- Lifts one corner of a 33 g indoor quadcopter. It turns clockwise seen from above and pushes air down.
- Make 60,000 a year.
- Drive: plain 0.8 mm motor shaft, standing 5.3 mm above the motor's front face, which is the datum. The motor gives 0.8 mN m at 50,000 rpm and 1.0 mN m at up to 50,000 rpm, less as the battery sags.
- Lift: 8.3 g in hover, at least 12.4 g at 1.0 mN m.
- It runs in a round duct, 32.2 mm at its narrowest. The duct's lip is 4.5 mm above the datum, and the blade tips must stay below it. Fixed struts lie 0.6 mm below the datum. Above the duct there is free air.
- It must stay on the shaft in flight and in crashes, yet be replaceable by the user.
- Blades strike curtains, furniture and floors. Rooms may be damp or warm.

Blades this small must be thin, yet bend when they strike something, so I mould them in nylon. Three blades span 31 mm and leave 0.7 mm to the duct. They are about 0.7 mm thick at the root and 0.62 mm at the tip. Their pitch falls from about 37 degrees near the hub to 18 near the tip, because the tip moves faster.

At 50,000 rpm a 0.05 g blade pulls with 0.00005 x 0.009 x 5,236² = 12 N, about 3 MPa at its root.

The hub's underside runs 0.4 mm above the motor. A bore of 0.75 mm grips the shaft over 3 mm, above a 1.7 mm lead-in that sets the propeller straight. Nylon swells when damp, so the bore is held to 0.71 to 0.77 mm: the widest is still 0.03 mm tight when new. A ring-shaped hollow round the boss keeps the hub's walls thin. The hub's side is straight, 3.45 mm in radius from the foot to the waist 5.6 mm up. From a foot of 3.3 mm it would widen upward by about 0.1 mm above each blade and catch the upper half of the mould. Lift is to be tested.

The model, in FreeCAD:

```python
"""Propeller CW. z = 0 is the underside of its hub, 0.4 mm above the motor's front face; MOTOR_Z and PROP_Z are heights above the foot of the frame."""

import math
import FreeCAD as App
import Part
from FreeCAD import Vector

LEAD_IN = 0.2
MOTOR_LENGTH = 16
MOTOR_Z = 3.8
SHAFT_D = 0.8
SHAFT_OUT = 5.3
PROP_Z, BLADES = 20.2, 3
HUB_R, HUB_WAIST, HUB_H, HUB_WALL = 3.45, 5.6, 9.9, 0.7  # straight up to the waist, so that the side catches neither half of the mould
BOSS_R, PROP_BORE, PROP_LEAD_IN = 1.1, 0.75, 1.7  # pressed on the standard 0.8 mm shaft over 3 mm
CAMBER = 0.05
AEROFOIL = [(0, 0.5), (0.08, 0.8), (0.25, 0.96), (0.65, 1), (0.88, 0.94), (0.96, 0.78), (1, 0.45)]
BLADE = [(2.2, 1.7, 5.0, -2.0, 1.0, 0.75), (4.8, 3.9, 5.3, -1.8, 1.0, 0.7), (8, 3.8, 4.6, -1.8, 1.2, 0.65), (11.5, 3.2, 3.5, -1.8, 1.5, 0.64),
         (14.9, 2.1, 2.9, -1.8, 1.7, 0.62), (15.4, 1.5, 2.7, -1.4, 1.9, 0.62)]


def turned(*points):
    """A solid of revolution about z from the corners (r, z) of its half section."""
    corners = [Vector(r, 0, z) for r, z in points]
    profile = Part.Face(Part.makePolygon(corners + corners[:1]))
    return profile.revolve(Vector(0, 0, 0), Vector(0, 0, 1), 360)


def blend(four, t):
    """A point of the smooth curve that four guide points steer, 0 <= t <= 1."""
    weights = ((1 - t) ** 3, 3 * t ** 3 - 6 * t * t + 4, -3 * t ** 3 + 3 * t * t + 3 * t + 1, t ** 3)
    return [sum(w * value for w, value in zip(weights, column)) / 6 for column in zip(*four)]


def steered(guides, t):
    """A point of the smooth curve from the first guide point to the last; t counts guide points."""
    guides = [[2 * a - b for a, b in zip(*guides[:2])], *guides, [2 * b - a for a, b in zip(*guides[-2:])]]
    first = min(max(math.floor(t), 0), len(guides) - 4)
    return blend(guides[first:first + 4], t - first)


def blade_stations():
    return [steered(BLADE, k / 3) for k in range(3 * len(BLADE) - 2)]


def on_camber(station, hand, share):
    """A point of a section's mean line, from the trailing edge at 0 to the leading edge at 1."""
    x, lead_y, lead_z, trail_y, trail_z, _ = station
    trail, lead = Vector(x, hand * trail_y, trail_z), Vector(x, hand * lead_y, lead_z)
    return trail + (lead - trail) * share + Vector(0, 0, 4 * share * (1 - share) * CAMBER * (lead - trail).Length)


def spline_edge(points, parameters):
    curve = Part.BSplineCurve()
    curve.interpolate(Points=points, Parameters=parameters)
    return curve.toShape()


def blade(hand):
    sections = []
    for station in blade_stations():
        chord = on_camber(station, hand, 1) - on_camber(station, hand, 0)
        half = Vector(0, 0, station[-1] / 2 * chord.Length / abs(chord.y))
        back, face = ([on_camber(station, hand, share) + half * (side * depth) for share, depth in AEROFOIL] for side in (1, -1))
        shares = [float(share) for share, _ in AEROFOIL]
        sections.append(Part.Wire([spline_edge(back, shares), Part.makeLine(back[-1], face[-1]), spline_edge(face, shares), Part.makeLine(face[0], back[0])]))
    return Part.makeLoft(sections, True, False, False, 8)


def hub_room():
    """The ring-shaped hollow round the boss, and the bore for the shaft with its lead-in."""
    bore, depth = PROP_BORE / 2, MOTOR_Z + MOTOR_LENGTH + SHAFT_OUT - PROP_Z
    inner = HUB_R - HUB_WALL
    return [
        turned((BOSS_R, 0), (inner + 0.1, 0), (inner, HUB_WAIST + 0.6), (BOSS_R + 0.5, HUB_H - 1.9), (BOSS_R + 0.1, HUB_H - 1.9)),
        turned((0, 0), (bore + LEAD_IN, 0), (SHAFT_D / 2 + 0.02, 2 * LEAD_IN), (SHAFT_D / 2 + 0.005, PROP_LEAD_IN - LEAD_IN), (bore, PROP_LEAD_IN), (bore, depth), (0, depth)),
    ]


def dome(start, middle, end, start_tangent, end_tangent):
    """A cubic spline through three points, with the given derivatives at its ends."""
    first, second = (middle - start).Length, (end - middle).Length
    u, v = first / (first + second), second / (first + second)
    after_start = start + start_tangent * (first / 3)
    before_end = end - end_tangent * (second / 3)
    centre = (middle - after_start * v ** 2 - before_end * u ** 2) * (1 / (2 * u * v))
    curve = Part.BSplineCurve()
    curve.buildFromPolesMultsKnots([start, after_start, centre, before_end, end], [4, 1, 4], [0.0, first, first + second], False, 3)
    return curve.toShape()


def propeller(hand):
    side = [Vector(0, 0, HUB_H), Vector(0, 0, 0), Vector(HUB_R, 0, 0), Vector(HUB_R, 0, HUB_WAIST)]
    top = dome(side[-1], Vector(0.58 * HUB_R, 0, HUB_H - 1.4), side[0], Vector(-0.03, 0, 1), Vector(-0.7, 0, 0))
    profile = Part.Face(Part.Wire(Part.makePolygon(side).Edges + [top]))
    hub = profile.revolve(Vector(0, 0, 0), Vector(0, 0, 1), 360)
    one = blade(hand)
    blades = [one.rotated(Vector(0, 0, 0), Vector(0, 0, 1), k * 360 / BLADES) for k in range(BLADES)]
    return hub.multiFuse(blades).cut(hub_room())


result = propeller(-1)
Part.show(result)
```
